The top closes a hollow steel-string guitar and radiates its sound. Datum: centreline at the tail, y toward the neck, x toward the treble side; mm.

- Body outline, corners (x, y, radius), both sides: (0, 0), (±62, 0, 250), (±152, 40, 112), (±207, 162, 145), (±100, 304, 37). Bass: (-137, 384, 160), (-135, 478, 29), (-56, 428, 32), (-25.5, 448.5). Treble: (126, 364, 87), (137, 419, 27), (25.5, 392, 36), (25.5, 448.5).
- It lies on 2 thick sides; a 1 thick edging covers its rim.
- The neck's tenon enters from above: 34 wide, reaching y = 433.5.
- Fingerboard ends at y = 361. Braces 7 wide cross at (0, 240) at 45 degrees; strips beside the soundhole have their inner edges at x = ±49.
- Six string pins, 5.1 thick here: y = 161, pitch 10.4.
- Pickup lead, 2 thick: (-33, 170.8).
- The bridge twists it with 13 N·m, shared with the braces.
- Heated rooms in winter; 6,000 a year.

Dry winters and a permanent twist call for a sheet that resists splitting in both directions, so this is 3 mm plywood, routed flat in one outline. It stops 1 mm inside the body's edge, where the edging goes, and still rests on the inner half of the sides.

The soundhole is 85 across, centred at y = 318.5. Its edge just meets the fingerboard's end at 361, and it stays 9.5 clear of the crossed braces and 6.5 clear of the strips.

At the neck a 37 wide notch runs in to y = 432, which leaves 1.5 at the tenon's sides and tip and 0.7 at its square corners, so the top never decides how the joint seats. Its corners have a 3.5 radius for the cutter.

The pin holes are 5.7, nearly 0.3 clear all round, so that the pins wedge in the bridge alone and nobody has to ream the glued stack. A 3 mm hole passes the pickup's lead.

CAD program (FreeCAD, mm):

```python
"""Top."""

import math
import FreeCAD as App
import Part
from FreeCAD import Vector

SCALE, NUT_Y = 648, 824
PIN_PITCH = 10.4
BOARD_L, NUT_W, BOARD_END_W = 463, 42, 53
FRET_Y = [NUT_Y - SCALE * (1 - 2 ** (-n / 12)) for n in range(21)]  # 0 is the nut
JOINT_Y = FRET_Y[15]
JOINT_X = (NUT_W + (BOARD_END_W - NUT_W) * (NUT_Y - JOINT_Y) / BOARD_L) / 2
LOWER_BOUT = [(0, 0, 0), (62, 0, 250), (152, 40, 112), (207, 162, 145), (100, 304, 37)]
BASS_HORN = [(137, 384, 160), (135, 478, 29), (56, 428, 32), (JOINT_X, JOINT_Y, 0)]
TREBLE_HORN = [(126, 364, 87), (137, 419, 27), (JOINT_X, 392, 36), (JOINT_X, JOINT_Y, 0)]
BASS, TREBLE = -1, 1
PLATE_T = 3  # top and back are flat, not domed
BINDING_T = 1  # top and back lie on the sides, and are routed for the binding before they are glued on
HOLE_Y, HOLE_D = 318.5, 85
DOVETAIL_L = 15
DOVETAIL_WIDE = 17
SADDLE_SLANT = 3
SETBACK = 3.5
SADDLE = App.Placement(Vector(0, NUT_Y - SCALE - SETBACK, 0), App.Rotation(Vector(0, 0, 1), SADDLE_SLANT))
LEAD_X = -33
LEAD_HOLE = 3
PIN_Y = 161
PIN_HOLE = 5.7  # here and in the plate glued under the top at the bridge, 0.3 clear of the pin all round in place of reaming the glued stack
PIN_X = [(k - 2.5) * PIN_PITCH for k in range(6)]


def rounded(corners):
    """A closed line through corners (x, y, radius), the first of them round."""
    points = [Vector(x, y, 0) for x, y, _ in corners]
    edges = []
    for i, (point, (*_, r)) in enumerate(zip(points, corners)):
        if r == 0:
            edges.append(Part.LineSegment(last, point).toShape())
            last = point
            continue
        a = (points[i - 1] - point).normalize()
        b = (points[(i + 1) % len(points)] - point).normalize()
        half = a.getAngle(b) / 2
        start = point + a * (r / math.tan(half))
        middle = point + (a + b).normalize() * (r / math.sin(half) - r)
        end = point + b * (r / math.tan(half))
        if i == 0:
            first = start
        else:
            edges.append(Part.LineSegment(last, start).toShape())
        edges.append(Part.Arc(start, middle, end).toShape())
        last = end
    edges.append(Part.LineSegment(last, first).toShape())
    return Part.Wire(edges)


def rim(hand, inset=0):
    """The corners of one half of the body's outline from the tail to the neck, moved inward by inset."""
    corners = LOWER_BOUT + (TREBLE_HORN if hand == TREBLE else BASS_HORN)
    points = [Vector(hand * x, y, 0) for x, y, _ in corners]
    inward = [Vector(0, 0, hand).cross(b - a).normalize() for a, b in zip(points, points[1:])]
    moved = []
    for point, (*_, r), a, b in zip(points, corners, inward[:1] + inward, inward + inward[-1:]):
        point = point + (a + b) * (inset / (1 + a.dot(b)))
        moved.append((point.x, point.y, r - inset if a.cross(b).z * hand > 0 else r + inset))
    return moved


def inside(inset):
    """The plan of the body so far within its outline."""
    bass, treble = rim(BASS, inset), rim(TREBLE, inset)
    (x0, y0, _), (x1, y1, _) = bass[-2:]
    bass_end = x1 + (x1 - x0) * (JOINT_Y - y1) / (y1 - y0)
    neck = [(treble[-1][0], JOINT_Y, 0), (bass_end, JOINT_Y, 0)]
    return Part.Face(rounded(treble[1:-1] + neck + bass[-2:0:-1]))


def hole(x, y, d):
    """A cutter for a hole through the plate."""
    return Part.makeCylinder(d / 2, 3 * PLATE_T, Vector(x, y, -2 * PLATE_T))


# lets the dovetail through
dovetail_w, dovetail_l = 2 * DOVETAIL_WIDE + 3, 2 * DOVETAIL_L + 3
dovetail = Part.makeBox(
    dovetail_w,
    dovetail_l,
    3 * PLATE_T,
    Vector(-dovetail_w / 2, JOINT_Y - dovetail_l / 2, -1.5 * PLATE_T),
)
dovetail = dovetail.makeFillet(3.5, [e for e in dovetail.Edges if e.BoundBox.ZLength > PLATE_T])

lead = SADDLE.multVec(Vector(LEAD_X, 0, 0))

holes = [hole(0, HOLE_Y, HOLE_D)]
holes += [hole(x, PIN_Y, PIN_HOLE) for x in PIN_X]
holes.append(hole(lead.x, lead.y, LEAD_HOLE))

top = inside(BINDING_T).extrude(Vector(0, 0, -PLATE_T)).cut([dovetail] + holes)

result = top
Part.show(result)
```
